For a walking toy we need the first gear, which sits on the motor's shaft and turns the next wheel at 3.6 to 1. Measured from the motor's front face, the 2 mm knurled shaft reaches out 9.5 mm and the motor's nose 1.6 mm. The wheel has 36 teeth of module 0.5, a 20 degree pressure angle and a profile shift of −0.35; it lies from 4 to 6.5 mm, on a parallel axis 11.5 mm away. A wall stands from 8 to 9.6 mm, with a 5.2 mm hole round the shaft's axis. The motor runs free at 12,300 rpm and stalls at 3.5 mN m. It must go on by a straight push, 100,000 times a year.

The ratio fixes 10 teeth. So few teeth would be undercut at the root, so the profile is shifted by +0.35, which matches the wheel's −0.35 and keeps the 11.5 mm centres. The teeth are 4 mm wide, from 3.3 to 7.3 mm off the motor, and cover the 2.5 mm wheel with 0.7 mm or more to spare at each side.

Grip comes from length. The bore runs 6.2 mm deep, on through a 4 mm hub that passes the 5.2 mm hole in the wall. It is 0.02 mm under the shaft and has a lead-in. At stall the fit must carry 3.5 N mm / 1 mm = 3.5 N at the shaft's surface, and the knurl helps. The bore is blind: the push ends when the shaft meets the floor, so the teeth always stand in the right place without a gauge.

Moulded acetal runs quietly at this speed with little grease. Between bore and tooth root about 1 mm of material remains.

The part in CadQuery (millimetres):

```python
"""Motor pinion. Z runs along the shaft, away from the motor; Z = 0 is the toothed end next to the motor, 3.3 from the motor's front face.

MOTOR_FACE and the constants ending in _X or _XS are places along the same axis, but count from the middle of the toy.
"""

import math
import cadquery as cq

DRAFT = 1.0
PRESS = 0.04
SHIFT = 0.35
BACKLASH = 0.08
FINE = (0.5, 10)
PINION_W = 4
STAGE_STEP = 3.5
THIRD_X = -2
OUTPUT_X = -7.2
PINION_HUB_D = 4
MOTOR_FACE = 1
MOTOR_SHAFT_D = 2
MOTOR_SHAFT_LENGTH = 9.5


def tan(degrees):
    return math.tan(math.radians(degrees))


def polar(radius, degrees):
    return radius * math.cos(math.radians(degrees)), radius * math.sin(math.radians(degrees))


def turned(profile):
    """The (radius, height) profile revolved about Z."""
    return cq.Workplane("XZ").polyline(profile).close().revolve(360, (0, 0, 0), (0, 1, 0))


def peg(d, z0, z1, draft=0.0):
    """A round of diameter d at z0, drawn to z1 and narrowing by the draft."""
    return turned([(0, z0), (d / 2, z0), (d / 2 - abs(z1 - z0) * tan(draft), z1), (0, z1)])


STAGE_XS = [OUTPUT_X] + [THIRD_X + k * STAGE_STEP for k in range(3)]
PINION_X = STAGE_XS[3] - 0.7
PINION_DEPTH = MOTOR_FACE + MOTOR_SHAFT_LENGTH - PINION_X


def gear(module, teeth, shift, z0, z1):
    """An involute spur gear of 20 degrees with rounded roots, and a tooth on +X. A pinion's tips are shortened, to keep their land."""
    pitch, angle = module * teeth / 2, math.radians(20)
    base, tip, root = pitch * math.cos(angle), pitch + module * (1 - 0.05 * (shift > 0) + shift), pitch - module * (1.25 - shift)
    middle = (root + tip) / 2

    def involute(a):
        return math.tan(a) - a

    def half(r):
        thickness = module * (math.pi / 2 + 2 * shift * math.tan(angle)) - BACKLASH / 2
        return math.degrees(thickness / (2 * pitch) + involute(angle) - involute(math.acos(min(base / r, 1))))

    def rising(r, k):
        return polar(r, 360 * k / teeth - half(r))

    def falling(r, k):
        return polar(r, 360 * k / teeth + half(r))

    profile = cq.Workplane("XY", origin=(0, 0, z0)).moveTo(*rising(tip, 0))
    for k in range(teeth):
        profile = (
            profile.lineTo(*falling(tip, k))
            .threePointArc(falling(middle, k), falling(root, k))
            .lineTo(*rising(root, k + 1))
            .threePointArc(rising(middle, k + 1), rising(tip, k + 1))
        )
    return (
        profile.close()
        .extrude(z1 - z0)
        .edges("|Z")
        .filter(lambda e: math.hypot(e.Center().x, e.Center().y) < middle)
        .fillet(0.3 * module)
    )


def make_motor_pinion():
    """It is pressed on until the motor's shaft meets the floor of its hub."""
    r = (MOTOR_SHAFT_D - PRESS / 2) / 2
    return (
        gear(*FINE, SHIFT, 0, PINION_W)
        .union(peg(PINION_HUB_D, PINION_W, PINION_DEPTH + 1, DRAFT))
        .cut(turned([(0, -1), (1.4, -1), (r, 0.4), (r, PINION_DEPTH), (0, PINION_DEPTH)]))
    )


result = make_motor_pinion()
```
